- Backs the port end of a steel hull strap and lets one bolt tension it. 160 needed yearly.
- Datum: hull axis; y to port, z up, mm.
- Strap: 12.5 wide, 0.8 thick. Its end hangs flat with its outer face at y 18.3, down to z −86. Above, it bends outward at 1.5 radius round a centre at y 19.8, z −73.2.
- Hull: radius 73.5 round the datum. The strap lies on it down to the bend.
- Pull: 400 N at the bend, outward and 16° upward.
- Bolt: M5 along y at z −80, with a locknut outside. It must not be bent.
- Keel bar: y −10 to 10, underside at z −86, free to slide on.
- Tightening moves the strap's end inward by up to 5.
- Immersed in sea water.

After full take-up the pull acts about 7.1 mm above the bolt, so it tries to tip the strap's end over with 385 N × 7.1 mm = 2.7 N m. A plain washer plate would pass that into the bolt. I give the lug an L shape instead: its foot reaches under the keel, and a small toe presses up against it. With about 23 mm of lever the toe needs only some 120 N.

The rounded nose fills the strap's bend, so the thin steel is not flattened there. Behind the toe the top of the foot slopes down by 1.6 mm, clear of the strap's end and the keel's edge. The toe can slide during take-up.

The hull curves down toward the keel, so a bend that starts close against it at z −73.2 would have to sink 1.2 mm over 5 mm of take-up. The bolt hole gives only 0.25 mm, which is used up after about 1 mm; from there the nose would jam the strap against the hull and bend the bolt. I therefore set the nose 1.5 mm lower, round z −74.7, which leaves 0.3 mm to the hull after full take-up. I ask the strap's designer to set its port bend 1.5 mm lower too, with the centre at z −74.7; its bolt hole and its end stay where they are. The lug fits only a strap that is bent so.

The strap then leaves the hull some 15 mm before the bend, and pulls 26° upward at first and 17° after full take-up. At first its lift of 175 N exceeds the toe's 110 N by 65 N. The bolt takes that sideways, with 65 N × 9 mm = 0.6 N m or some 90 MPa, and stays straight.

It is milled from 6061 bar, 12 wide, and anodised. The upright is 6 thick. At the 5.5 bolt hole 6.5 mm of width remains, and 2.7 N m gives 70 MPa. The foot tapers toward the toe, where the moment falls away.

CAD program (FreeCAD, mm):

```python
"""Strap lug. The strap pulls over its nose, and its toe slides on the keel and takes the moment: the strap is in plain tension, and the bolt isn't bent."""

import FreeCAD as App
import Part
from FreeCAD import Vector
from math import asin, atan2, cos, degrees, hypot, pi, sin

HULL_R = 73.5
CLEAR = {2: 2.4, 3: 3.4, 4: 4.5, 5: 5.5}  # clearance holes
STRAP_T = 0.8
STRAP_BEND_R = 1.5
KEEL_NUT_T, TAKE_UP = 2.5, 5  # a thin nut clamps the keel to the starboard ear; the port ear stands off it with 400 N in the strap
KEEL_W, KEEL_Z, EAR_LEAD, STRAP_BOLT_Z = 20, -86, 1, -80
EAR_Z = KEEL_Z
LUG_W, LUG_T, LUG_FOOT_T, LUG_ROOT_R = 12, 6, 4.4, 1.6  # the solid lug behind the port ear
LUG_REACH, LUG_TOE = 24, (4, 2)  # its foot reaches this far inward from the upright's face; length and height of the toe
BEND_DROP = 1.5  # the port bend and the lug's nose lie this far below a bend close against the hull, which take-up would jam
EAR_YS = (KEEL_W / 2, KEEL_W / 2 + KEEL_NUT_T + TAKE_UP)  # starboard, port
EAR_ANGLES = [degrees(asin((y + STRAP_T + STRAP_BEND_R) / hypot(HULL_R + STRAP_T + STRAP_BEND_R, EAR_LEAD)) + atan2(EAR_LEAD, HULL_R + STRAP_T + STRAP_BEND_R))
    for y in EAR_YS]
LUG_FACE = EAR_YS[1] + STRAP_T


def via(*point):
    """Marks a point of an outline that an arc passes through."""
    return ("via", point)


def outline(*points):
    """A closed face across the hull through corners (y, z) or (y, z, chamfer), with arcs where via() stands between two."""
    edges, last, middle = [], None, None
    points = (*points, points[0])
    for i, point in enumerate(points):
        if point[0] == "via":
            middle = Vector(0, *point[1])
            continue
        corner = Vector(0, *point[:2])
        ends = [corner]
        if len(point) == 3:
            ends = [corner + (Vector(0, *p[:2]) - corner).normalize() * point[2] for p in (points[i - 1], points[i + 1])]
        for end in ends:
            if middle is not None:
                edges.append(Part.Arc(last, middle, end).toShape())
            elif last is not None:
                edges.append(Part.LineSegment(last, end).toShape())
            last, middle = end, None
    return Part.Face(Part.Wire(edges))


def ear_centre(angle):
    """The centre of the bend at an ear, as if to starboard, a short straight past the end of the strap's hoop."""
    turn = App.Rotation(Vector(1, 0, 0), 180 - angle)
    return turn.multVec(Vector(0, -EAR_LEAD, HULL_R + STRAP_T + STRAP_BEND_R))


def strap_lug_side():
    """Across the hull. Its nose fills the bend of the port ear, and its back falls away under the strap."""
    face, bend_z, radius = LUG_FACE, ear_centre(EAR_ANGLES[1]).z - BEND_DROP, STRAP_BEND_R
    back, tip, instep, top = face + LUG_T, face - LUG_REACH, EAR_Z - LUG_ROOT_R, bend_z + radius
    toe, sole = tip + LUG_TOE[0], instep - LUG_FOOT_T
    return outline((face, bend_z), via(face + radius * (1 - cos(pi / 4)), bend_z + radius * sin(pi / 4)), (face + radius, top), (back, top, 0.5), (back, sole, 2),
                   (face - 2 * LUG_ROOT_R, sole), (tip, KEEL_Z - LUG_TOE[1], 0.5), (tip, KEEL_Z, 0.5), (toe, KEEL_Z), (face, instep))


lug = strap_lug_side().translated(Vector(-LUG_W / 2, 0, 0)).extrude(Vector(LUG_W, 0, 0))
root = Vector(0, LUG_FACE, EAR_Z - LUG_ROOT_R)
lug = lug.makeFillet(LUG_ROOT_R, [e for e in lug.Edges if e.CenterOfMass.distanceToPoint(root) < 0.01])
lug = lug.cut(Part.makeCylinder(CLEAR[5] / 2, LUG_T, Vector(0, LUG_FACE, STRAP_BOLT_Z), Vector(0, 1, 0)))

result = lug
Part.show(result)
```
